- One of two fingers in a small robot claw. It is driven from below and drives the other finger by teeth.
- Datum: its pivot axis, z = 0 on the driving gear's hub, claw tip towards -x, the other finger towards +y.
- Other finger: pivots at y = 18.75, module 1.25, 15 teeth on the full circle, opposite turn, 0 to 40°. At 0° one of its tooth gaps faces this pivot.
- Drive: a 3.4 mm peg, 2.4 mm high, at x = -6, y = -0.8. An M3 screw clamps the finger to a 4 mm sleeve whose lower end is at z = 2.
- The claw's plate lies above z = 3.3 and ends at x = -35.6. Between the fingers the servo's round collar, 11.6 mm across, reaches down to z = 0 at x = -19.1, y = 9.4.
- Work: square or round, 20 mm wide, 20 g, held 37 to 49 mm ahead of the pivot. A rubber pad 13 x 9 x 1 mm is stuck on.
- At stall the pair gets 0.19 N·m.
- 50 a year.

The plate overhead leaves 3.3 mm, so the finger is 3 mm thick. Only ahead of the plate's nose can it grow taller. There the jaw stands up another 6 mm and gives the pad its 9 mm face.

I print it flat and solid in PLA, so that the layers lie in the plane of the teeth. Half the stall torque passes to the other finger: 0.095 / 0.0094 = 10 N on a tooth, or about 9 MPa at its root. Six teeth are enough for 40° of swing.

The jaw is toed in by 12°. The tips meet when the claw is shut, and at 20 mm the two faces stand parallel. A V-notch 1.2 mm deep centres round work. Behind the jaw a 2.5 mm cove stiffens its root.

At the pivot a seat 1 mm deep takes the sleeve's end, and the screw clamps the 2 mm left below it. The peg's hole is 3.6 mm.

CAD program (CadQuery, mm):

```python
"""Near finger."""

import math
import cadquery as cq

PLAY = 0.3  # between printed pieces that run on each other
PUSH = 0.2  # between printed pieces that are pushed together
M3_RUN = 3.3
HEAD_PLAY = 0.1  # between a link and the head of its screw, set by the sleeve's length
SLEEVE_D = 4
FINGER_SLEEVE_L = 6
SLEEVE_SEAT_D = SLEEVE_D + PUSH / 2
CLAW_TOP = -10.3
CLAW_T = 5
SPOT_FACE = 0.4
CLAW_SERVO_X = -33.5
MODULE, BACKLASH, PINION_TEETH, GEAR_TEETH, FINGER_TEETH = 1.25, 0.15, 15, 19, 15
FINGER_T, FINGER_HUB_R, FINGER_INNER, FINGER_KNEE, FINGER_TIP = 3, 5, 7, -38, -63.5
JAW_L, JAW_T, JAW_H, JAW_COVE = 12.5, 2.8, 6, 2.5
JAW_TOE, JAW_LAND, JAW_NOTCH, JAW_PAD_T = 12, 2.5, 1.2, 1  # the jaws meet at their tips, stand parallel on work 20 wide and take rounds in a V
PEG_D = 3.4
PEG_AT = (-6, -0.8)
FINGER_Y = MODULE * FINGER_TEETH / 2
GEAR_CENTRES = MODULE * (PINION_TEETH + GEAR_TEETH) / 2
MESH_ANGLE = math.degrees(math.asin(FINGER_Y / GEAR_CENTRES))
FINGER_X = CLAW_SERVO_X + GEAR_CENTRES * math.cos(math.radians(MESH_ANGLE))
FINGER_Z = CLAW_TOP - CLAW_T - PLAY - FINGER_T
FINGER_HEAD_Z = CLAW_TOP - SPOT_FACE + HEAD_PLAY


def polar(r, angle):
    return (r * math.cos(math.radians(angle)), r * math.sin(math.radians(angle)))


def gear_outline(teeth, first, count):
    """Involute teeth of 20 degrees, the first one at that angle: a sector closed through the centre."""
    pitch_r = MODULE * teeth / 2
    base_r, root_r, tip_r = pitch_r * math.cos(math.radians(20)), pitch_r - 1.25 * MODULE, pitch_r + MODULE
    involute = lambda r: math.sqrt((r / base_r) ** 2 - 1) - math.acos(base_r / r)
    half = lambda r: math.degrees((math.pi * MODULE / 2 - BACKLASH) / (2 * pitch_r) + involute(pitch_r) - involute(max(r, base_r)))
    step = 360 / teeth
    sector = cq.Workplane("XY").moveTo(0, 0).lineTo(*polar(root_r, first - step / 2))
    for k in range(count):
        at = lambda r, side: polar(r, first + k * step + side * half(r))
        sector = (
            sector.lineTo(*at(root_r, -1))
            .lineTo(*at(base_r, -1))
            .threePointArc(at(pitch_r, -1), at(tip_r, -1))
            .threePointArc(at(tip_r, 0), at(tip_r, 1))
            .threePointArc(at(pitch_r, 1), at(base_r, 1))
            .lineTo(*at(root_r, 1))
            .lineTo(*polar(root_r, first + (k + 0.5) * step))
        )
    return sector.close()


def jaw_line(back, notch=JAW_NOTCH):
    """From the tip of the shut far jaw to its heel, so far behind the face of its pad."""
    steps = [(0, 0), (JAW_LAND, 0), (JAW_L / 2, notch), (JAW_L - JAW_LAND, 0), (JAW_L, 0)] if notch else [(0, 0), (JAW_L, 0)]
    return [(FINGER_TIP + x, back + y + x * math.tan(math.radians(JAW_TOE))) for x, y in steps]


side = -1

at = lambda x, y: (x - FINGER_X, side * (y - FINGER_Y))
step, outer = 360 / FINGER_TEETH, FINGER_Y + FINGER_HUB_R
teeth = gear_outline(FINGER_TEETH, 90 - 4 * step, 6).extrude(FINGER_T)
face, back = [at(*p) for p in jaw_line(JAW_PAD_T)], [at(*p) for p in jaw_line(JAW_PAD_T + JAW_T, 0)]
jaw = cq.Workplane("XY", origin=(0, 0, FINGER_T)).polyline(face + back[::-1]).close().extrude(JAW_H)
along = cq.Vector(*back[1]) - cq.Vector(*back[0])

knee = at(FINGER_KNEE, outer)
outer_arc = cq.Edge.makeTangentArc(cq.Vector(*knee), cq.Vector(-1, 0), cq.Vector(*back[0]))
plan = (
    cq.Workplane("XY")
    .moveTo(*knee)
    .lineTo(*at(FINGER_X, outer))
    .lineTo(*at(FINGER_X, FINGER_INNER))
    .lineTo(*at(FINGER_KNEE, FINGER_INNER))
    .tangentArcPoint(face[-1], relative=False)
    .polyline(face[-2::-1] + [back[0]], includeCurrent=True)
    .threePointArc(outer_arc.positionAt(0.5).toTuple()[:2], knee)
    .close()
)

# blends the jaw into the finger
cove_y, cove_mid = back[0][1], JAW_COVE * (1 - math.sqrt(0.5))
cove_profile = (
    cq.Workplane("YZ", origin=(back[0][0], 0, 0))
    .moveTo(cove_y + side * JAW_COVE, FINGER_T)
    .lineTo(cove_y, FINGER_T)
    .lineTo(cove_y, FINGER_T + JAW_COVE)
    .threePointArc((cove_y + side * cove_mid, FINGER_T + cove_mid), (cove_y + side * JAW_COVE, FINGER_T))
    .close()
)
cove = cq.Workplane(obj=cq.Solid.extrudeLinear(cove_profile.val(), [], along)).intersect(
    cq.Workplane("XY").add(plan.val()).toPending().extrude(FINGER_T + JAW_H)
)

part = (
    cq.Workplane("XY")
    .add(plan.val())
    .toPending()
    .extrude(FINGER_T)
    .union(cq.Workplane("XY").circle(FINGER_HUB_R).extrude(FINGER_T))
    .union(teeth)
    .union(jaw)
    .union(cove)
)
part = (
    part.copyWorkplane(cq.Workplane("XY", origin=(0, 0, FINGER_T)))
    .pushPoints([(0, 0)])  # seat of its sleeve
    .cboreHole(M3_RUN, SLEEVE_SEAT_D, FINGER_Z + FINGER_T + FINGER_SLEEVE_L - FINGER_HEAD_Z)
    .pushPoints([PEG_AT])
    .hole(PEG_D + PUSH)
)

result = part
```
